The user finds this handle in the dark and opens a bedside drawer with two or three fingers.

It sits on the middle of a flat wooden drawer front, which is the datum. An M4 screw comes through the front from inside and stands 8 mm out of it, through a 4.5 mm hole. The handle may stand out up to 25 mm, because the cabinet is packed with its handles on. The next drawer's handle is 100.5 mm above or below.

A normal pull is 10 to 20 N. The worst is 200 N straight out, when someone jerks the drawer against its stop. It is touched daily with bare, sometimes damp hands, and should look dark and old against brown wood. The yearly need is 2,000.

At 2,000 a year a round handle turned from bar needs no mould. I choose free-cutting brass, C360, tumbled, darkened and lacquered.

The knob is 20 mm long and 22 mm across its rim. The rim's underside is 14.25 mm from the drawer front, so fingertips fit behind it. The stem is 10 mm thick and flows into the rim through a 4 mm cove, which a round-nosed tool can cut. The front is a dome of 8.5 mm radius, set off from the rim by a shallow ring groove.

The M4 thread is 10 mm deep in a 13 mm blind hole. The screw's 8 mm engages fully without reaching the end, and the tap has room. At 200 N the screw sees 200 / 8.8 = 23 MPa. The stem has 3 mm of brass round the thread, and 7 mm remains between hole and dome.

CAD program (CadQuery, mm):

```python
"""Knob."""

import math
import cadquery as cq

M4 = 4
M4_CORE = 3.3
KNOB_D, KNOB_L, DOME_R = 22, 20, 8.5
RIM_R, RIM_Z, VALLEY_R = 1.25, 15.5, 1
STEM_D, COVE_R = 10, 4
KNOB_THREAD, KNOB_HOLE = 10, 13  # depths
DOME_AT, RIM_AT = cq.Vector(0, KNOB_L - DOME_R), cq.Vector(KNOB_D / 2 - RIM_R, RIM_Z)  # centres: radius, length


def valley_centre():
    """The knob's ring groove is tangent to both dome and rim."""
    apart = RIM_AT - DOME_AT
    a, b, c = DOME_R + VALLEY_R, RIM_R + VALLEY_R, apart.Length
    angle = math.atan2(apart.y, apart.x) + math.acos((a * a + c * c - b * b) / (2 * a * c))
    return DOME_AT + cq.Vector(math.cos(angle), math.sin(angle)) * a


valley = valley_centre()
rim_end, dome_end = (valley + (at - valley).normalized() * VALLEY_R for at in (RIM_AT, DOME_AT))
under = RIM_Z - RIM_R
knob = (
    cq.Workplane("XZ")
    .moveTo(0, 0)
    .lineTo(STEM_D / 2, 0)
    .lineTo(STEM_D / 2, under - COVE_R)
    .radiusArc((STEM_D / 2 + COVE_R, under), COVE_R)
    .lineTo(RIM_AT.x, under)
    .threePointArc((KNOB_D / 2, RIM_Z), (rim_end.x, rim_end.y))
    .radiusArc((dome_end.x, dome_end.y), VALLEY_R)
    .radiusArc((0, KNOB_L), -DOME_R)
    .close()
    .revolve(360, (0, 0, 0), (0, 1, 0))
    .cut(cq.Workplane("XY").circle(M4 / 2).extrude(KNOB_THREAD))  # M4 x 0.7 for the knob screw
    .cut(cq.Workplane("XY").circle(M4_CORE / 2).extrude(KNOB_HOLE))
)

result = knob
```
